This screw moves the nut of a micro linear servo and is held between its own rear end and a gear pressed on its front. All positions run forward from the frame's rear thrust face, in mm.

1. Bearings, plain greased acetal: 1.55 bore from 0 to 1.2; 1.15 bore from 14.4 to 15.2.
2. Rear thrust face 2.3 across. The screw goes in from the rear and is turned through the nut.
3. Nut: acetal, tapped M1.4 × 0.3, with a countersunk mouth at the rear; its ends reach 1.85 and 13.65 over the 7 mm stroke, and 1.4 and 14.1 at the hard stops.
4. Washer, 0.9 bore, 0.1 thick, against the frame's front face at 15.2. Then the gear: bore 0.79, 2.45 long. The gear's pressed position alone must set the end float of 0.1.
5. Thrust 3.5 N both ways; torque 0.9 mN m; 17,000 rpm.
6. Damp indoor air. 200,000 a year.

Since it enters from the rear, the working diameters step down toward the front: head 2.2, journal 1.45, thread 1.4, journal 1.05, gear seat 0.8 mm. Both journals have 0.1 mm of play.

Stainless 304 stands the damp. The blank is headed from 1.2 mm wire, close to the thread's pitch diameter, so rolling raises the crests to 1.4 without cutting. Only the front journal and seat are turned, and the seat is knurled to hold the gear.

The thread is 12.35 mm long and covers the nut over the whole stroke; at the front hard stop, where the thrust holds the screw back by its 0.1 mm float, the nut's end runs 0.3 mm past it, which leaves over 4 mm engaged. Its run-out falls in the nut's countersunk mouth at the rear stop.

The seat is 2.85 mm long, so its shoulder stays 0.15 mm behind the washer. The gear, not the shoulder, then sets the float. At the seat, torsion is 0.9 / (π × 0.8³ / 16) = 9 MPa.

The 1.0 mm head has a cross recess 0.6 mm deep for driving it through the nut.

The part in FreeCAD (millimetres):

```python
"""Lead screw.

z = 0 is the underside of the head, and the tip points to -z: with the head against the frame's rear thrust face, the brief's positions are -z.
Names that end in _X are places along the servo, counted rearward from the middle of its board.
The thread and the seat's knurl are drawn plain.
"""

import math
import FreeCAD as App
import Part
from FreeCAD import Vector

GUIDE_X = -0.75
LEAD_IN = 0.1
GUIDE_L = 14.7
FRONT_X, REAR_X = GUIDE_X - GUIDE_L / 2, GUIDE_X + GUIDE_L / 2
THRUST_REAR = 0.4
THRUST_FRONT = 0.1
FRONT_BORE, REAR_BORE, RUN_FIT = 1.15, 1.55, 0.1  # one core pin forms both bearings in line; the greased journals have more play than the moulding scatters
END_FLOAT = 0.1  # set on each servo by a shim under the screw's head while the gear is pressed on
WASHER_X = FRONT_X - THRUST_FRONT - END_FLOAT / 2
SHOULDER_GAP = 0.15  # the screw's shoulder stays clear of the washer, however long the frame comes out
SHOULDER_X = WASHER_X + SHOULDER_GAP
THREAD_D = 1.4
HEAD_D, HEAD_H, HEAD_R = 2.2, 1.0, 0.2
CROSS_L, CROSS_W, CROSS_DEPTH = 1.4, 0.35, 0.6
SCREW_X, SCREW_L = REAR_X + THRUST_REAR + END_FLOAT / 2, 18
NECK_D, NECK_L = REAR_BORE - RUN_FIT, 1.1  # rear journal
BLANK_D, RUN_OUT, STEP_L = 1.2, 0.25, 0.2  # the wire, on which the thread is rolled
TIP_D, TIP_L = FRONT_BORE - RUN_FIT, 3.9  # front journal
THREAD_FROM, THREAD_TO = TIP_L + STEP_L - SCREW_L, -NECK_L - STEP_L - RUN_OUT
SEAT_D, SEAT_L = 0.8, SCREW_L - (SCREW_X - SHOULDER_X)  # the gear's seat; knurled up to 0.88, it still passes nut, frame and washer
SHOULDER_R = 0.1


def tip_profile():
    """Radius and height of the turned end: the gear's seat, its shoulder, and the front journal."""
    shoulder = SEAT_L - SCREW_L
    return [(0, -SCREW_L), (SEAT_D / 2 - LEAD_IN, -SCREW_L), (SEAT_D / 2, LEAD_IN - SCREW_L), (SEAT_D / 2, shoulder), (TIP_D / 2, shoulder), (TIP_D / 2, TIP_L - SCREW_L)]


def neck_profile():
    """Radius and height from the thread's run-out to the underside of the head."""
    return [(BLANK_D / 2, THREAD_TO + LEAD_IN), (BLANK_D / 2, -NECK_L - STEP_L), (NECK_D / 2, -NECK_L), (NECK_D / 2, 0)]


def circle_edges(shape, radius, z):
    """The shape's circular edges of this radius at this height."""
    return [e for e in shape.Edges if isinstance(e.Curve, Part.Circle) and math.isclose(e.Curve.Radius, radius, abs_tol=1e-5) and math.isclose(e.CenterOfMass.z, z, abs_tol=1e-5)]


profile = [*tip_profile(), (THREAD_D / 2, THREAD_FROM), (THREAD_D / 2, THREAD_TO), *neck_profile(), (HEAD_D / 2, 0), (HEAD_D / 2, HEAD_H), (0, HEAD_H)]
points = [Vector(r, 0, z) for r, z in profile]
screw = Part.Face(Part.makePolygon(points + points[:1])).revolve(Vector(0, 0, 0), Vector(0, 0, 1), 360)
screw = screw.makeFillet(HEAD_R, circle_edges(screw, HEAD_D / 2, HEAD_H))
screw = screw.makeFillet(SHOULDER_R, circle_edges(screw, SEAT_D / 2, SEAT_L - SCREW_L))

cross = Part.makeBox(CROSS_L, CROSS_W, CROSS_DEPTH, Vector(-CROSS_L / 2, -CROSS_W / 2, HEAD_H - CROSS_DEPTH))
cross = cross.fuse(Part.makeBox(CROSS_W, CROSS_L, CROSS_DEPTH, Vector(-CROSS_W / 2, -CROSS_L / 2, HEAD_H - CROSS_DEPTH))).removeSplitter()
screw = screw.cut(cross)

result = screw
Part.show(result)
```
